The on/off key of an outdoor surveying instrument, pressed with gloved fingers.

- Datum: the circuit board's face behind the cover.
- A push switch sits on the board under the key's middle, its top at most 2.2 mm high.
- The cover has a round hole, 9.4 mm across. Round it, on the inside, is a flat seat, 14 mm across, 3 mm above the board.
- The cover's outside slopes across the key, from about 10 mm above the board on one side to 7 mm on the other.
- The key must stand proud all round, but no more than 13 mm above the board.
- Cover and board are screwed together; there is no room for other fasteners.
- It must keep out water and dust to IP65 at -20 to +50 °C, and spring back by itself.
- 3,000 a year.

Key, spring and seal can be one piece if it is soft, so it is pressed in silicone, which stays supple at -20 °C.

The button is 9 mm across, 0.2 mm clear of the hole all round, and ends 11.3 mm above the board, proud of even the high side of the slope. Its top edge is rounded by 1.5 mm.

Round its foot runs a skirt, 13.8 mm across. The skirt's outer bead is 3.4 mm high in a 3 mm gap, so the cover squeezes it by 0.4 mm against the board. That both seals the hole and holds the key.

Between skirt and button the silicone thins to a 0.5 mm membrane, 1.2 mm wide, which bends when the key is pressed and returns it. A 3.5 mm post under the button ends 2.8 mm above the board as moulded.

That height allows for the squeeze. The membrane joins the skirt 2.75 mm up its 3.4 mm, so the squeeze lowers membrane and button by about 0.4 x 2.75 / 3.4 = 0.32 mm. The button's top, then at 11 mm, is still proud, and the post ends at 2.48 mm, clear of a 2.2 mm switch by 0.28 mm. It stays clear even if post, skirt and gap are each 0.1 mm out. A post moulded to end at 2.25 mm would come down to 1.93 mm and hold the switch pressed by 0.27 mm. The button's foot, moulded at 2.5 mm, comes down to 2.18 mm and would touch the switch too, so the post stands in a hollow 7 mm across, with its roof moulded 3 mm above the board.

The model, in CadQuery:

```python
"""Power key."""

import math
import cadquery as cq


def rise(run, angle):
    return run * math.tan(math.radians(angle))


def oblong(w, h, r, inset=0):
    """A rectangle with round corners, with every side moved in by inset."""
    return cq.Sketch().rect(w - 2 * inset, h - 2 * inset).vertices().fillet(r - inset)


def along_z(edge, start, end, angle=0, inset=0):
    """An oblong (w, h, r) extruded from start to end with draft."""
    length = end - start
    return (
        cq.Workplane("XY", origin=(0, 0, start))
        .placeSketch(
            oblong(*edge, inset),
            oblong(*edge, inset + rise(length, angle)).moved(cq.Location(cq.Vector(0, 0, length))),
        )
        .loft(ruled=True)
    )


def peg(start, way, d, length, angle):
    """A round boss or pin, d across at its start, that narrows by the draft angle."""
    return cq.Workplane(
        obj=cq.Solid.makeCone(
            d / 2, d / 2 - rise(length, angle), length, cq.Vector(0, 0, start), cq.Vector(0, 0, way)
        )
    )


ENCODER_SEAT = 95
ENCODER_H = 6.5
DIAL_BOARD_X = ENCODER_SEAT - ENCODER_H
KEY_W, KEY_H, KEY_R, KEY_TOP = 9, 9, 4.45, 99.8
KEY_FLANGE, KEY_SKIRT, KEY_MEMBRANE = 3, 2.4, 0.5

edge = (KEY_W, KEY_H, KEY_R)
button = along_z(edge, 0, KEY_TOP - DIAL_BOARD_X, 1).faces(">Z").edges().fillet(1.5)
flange = along_z(edge, 0, KEY_FLANGE + 0.4, 1, -KEY_SKIRT).cut(
    along_z(edge, KEY_FLANGE, KEY_FLANGE + 1, -10, -KEY_SKIRT / 2)
)

result = (
    button.union(flange)
    .cut(along_z(edge, 0, KEY_FLANGE - KEY_MEMBRANE, 2, -KEY_SKIRT / 2))
    .cut(peg(2, 1, 7, KEY_FLANGE - 2, 2))  # keeps the button's foot off the switch
    .union(peg(KEY_FLANGE + 0.5, -1, 3.5, 0.7, 5))  # presses the switch, and is clear of it at rest
)
```
